A servo motor's stator has twelve separately wound teeth. One insulator at each end of a tooth guides the wire and keeps it off the iron. Radii run from the motor's axis; z = 0 is the end of the tooth's stack.

- Tooth: 6.4 mm wide between a shoe at radius 24.4, 10.8 mm wide, and a flat yoke at radius 33.
- Over the last 2.45 mm of the stack the iron's slot faces stand back by 0.8 mm. The slot liner needs a flush face there.
- At the front end, two 1.2 mm pegs stand 0.15 mm out of the stack at radii 28 and 33.5.
- Coil: 0.45 mm wire, built up 2.8 mm at the shoe and 4.4 mm at the yoke.
- At the rear end, two 0.8 mm square pins at radius 34.5, 7 degrees either side of the tooth, hold the wire's ends.
- Room: radius 23.1 to 36.7, height 6.8 mm at the front end. At the rear end a flat wiring board, soldered to the pins, rests on the insulators 6.5 mm from the stack.
- 460 V supply; winding to 115 °C.
- 480,000 a year.

One shape serves both ends of every tooth, so a single PBT-GF30 V0 moulding covers all 480,000; at the front its pin holes stay empty.

A saddle 1.5 mm high carries the turns over the tooth's end, with 1.2 mm edge radii for the wire. The coil then stands 4.3 mm high at the shoe and 5.9 mm at the yoke. Flanges of 5.5 and 6.5 mm hold it, and the taller one stays 0.3 mm inside the room at the front, and carries the wiring board at the rear.

Skirts 0.8 mm thick reach 2.45 mm down into the set-back of the iron. They bring the slot face flush and put plastic under the liner's end, where the path from wire to iron is shortest.

The pin holes are 0.9 mm across and end 3.9 mm below the flange's top, so the square pins' corners bite. A recess 1.3 mm deep round each pin gives room to wrap the wire under the board, and leaves 2.6 mm of hole to grip the pin. Two 1.6 mm pits clear the stack's pegs.

CAD program (CadQuery, mm):

```python
"""Tooth insulator. Stands on z = 0, the end of the tooth stack."""

import math
import cadquery as cq

SHEET = 0.35
TOOTH_W = 6.4
SHOE_W = 10.8
SHOE_R = 24.4
YOKE_R = 33
SLOT_R = 0.5
DIMPLE_D, DIMPLE_H, DIMPLE_PLAY = 1.2, 0.15, 0.4  # half-shears interlock the sheets into packs; the play is in the pieces that cover a pack
TOOTH_DIMPLES = [(28, 0), (33.5, 0)]
END_LAYERS, SKIRT_T = 7, 0.8  # the sheets at each end of a tooth stand back, and the insulator's skirt takes their place under the liner
SKIRT_H = END_LAYERS * SHEET
INSULATOR_H, INSULATOR_D, SADDLE_H, SADDLE_R = 6.5, 72.6, 1.5, 1.2
INNER_FLANGE_T, OUTER_FLANGE_W, SCALLOP_R, SCALLOP_AT = 1, 16, 3, 38
PIN_HOLE = 0.9
PIN_DEPTH = 3.9
PIN_R = 34.5
PIN_ANGLE = 7
WRAP_W = 2
WRAP_DEPTH = 1.3


def polar(radius, angle):
    return radius * math.cos(math.radians(angle)), radius * math.sin(math.radians(angle))


def insulator_body():
    """Flanges, saddle and skirts, flush with the slot faces of the full sheets."""
    shoe, flank, yoke = SHOE_R - SKIRT_T, TOOTH_W / 2 - SKIRT_T, YOKE_R + SKIRT_T
    skirt_points = [(shoe, SHOE_W / 2), (shoe, flank), (yoke, flank), (yoke, OUTER_FLANGE_W / 2), (YOKE_R, OUTER_FLANGE_W / 2),
                    (YOKE_R, TOOTH_W / 2), (SHOE_R, TOOTH_W / 2), (SHOE_R, SHOE_W / 2)]

    inner_flange = (
        cq.Workplane("XY")
        .center(SHOE_R - INNER_FLANGE_T / 2, 0)
        .rect(INNER_FLANGE_T, SHOE_W)
        .extrude(INSULATOR_H - 1, taper=1)
    )

    half_w = OUTER_FLANGE_W / 2
    corner_x = math.sqrt((INSULATOR_D / 2) ** 2 - half_w**2)
    scallop = cq.Solid.makeCone(SCALLOP_R, SCALLOP_R + 0.1, INSULATOR_H, pnt=cq.Vector(SCALLOP_AT, 0, 0))
    outer_flange = (
        cq.Workplane("XY")
        .moveTo(YOKE_R, -half_w)
        .lineTo(corner_x, -half_w)
        .threePointArc((INSULATOR_D / 2, 0), (corner_x, half_w))
        .lineTo(YOKE_R, half_w)
        .close()
        .extrude(INSULATOR_H, taper=0.8)
        .cut(cq.Workplane(obj=scallop))
    )

    saddle = (
        cq.Workplane("XY")
        .box(YOKE_R - SHOE_R + 1, TOOTH_W, SADDLE_H, centered=(False, True, False))
        .edges("|X and >Z")
        .fillet(SADDLE_R)
        .translate((SHOE_R - 0.5, 0, 0))
    )

    # the corners along the tooth are round
    skirt = (
        cq.Workplane("XY")
        .polyline(skirt_points)
        .close()
        .extrude(-SKIRT_H)
        .edges("|Z")
        .edges(cq.selectors.BoxSelector((0, 0, -SKIRT_H), (yoke + 1, TOOTH_W / 2 + 0.1, 0)))
        .fillet(SLOT_R)
    )

    return inner_flange.union(saddle).union(outer_flange).union(skirt).union(skirt.mirror("XZ"))


pins = [polar(PIN_R, side * PIN_ANGLE) for side in (1, -1)]

dimples = (
    cq.Workplane("XY")
    .pushPoints(TOOTH_DIMPLES)
    .circle((DIMPLE_D + DIMPLE_PLAY) / 2)
    .extrude(DIMPLE_H + 0.1)
)
pin_holes = (
    cq.Workplane("XY", origin=(0, 0, INSULATOR_H))
    .pushPoints(pins)
    .circle(PIN_HOLE / 2)
    .extrude(-PIN_DEPTH)
)
wraps = (
    cq.Workplane("XY", origin=(0, 0, INSULATOR_H - WRAP_DEPTH))
    .pushPoints([(x - WRAP_W / 2, y) for x, y in pins])
    .slot2D(2 * WRAP_W, WRAP_W)
    .extrude(WRAP_DEPTH, taper=-2)
)

result = insulator_body().cut(dimples).cut(pin_holes).cut(wraps)
```
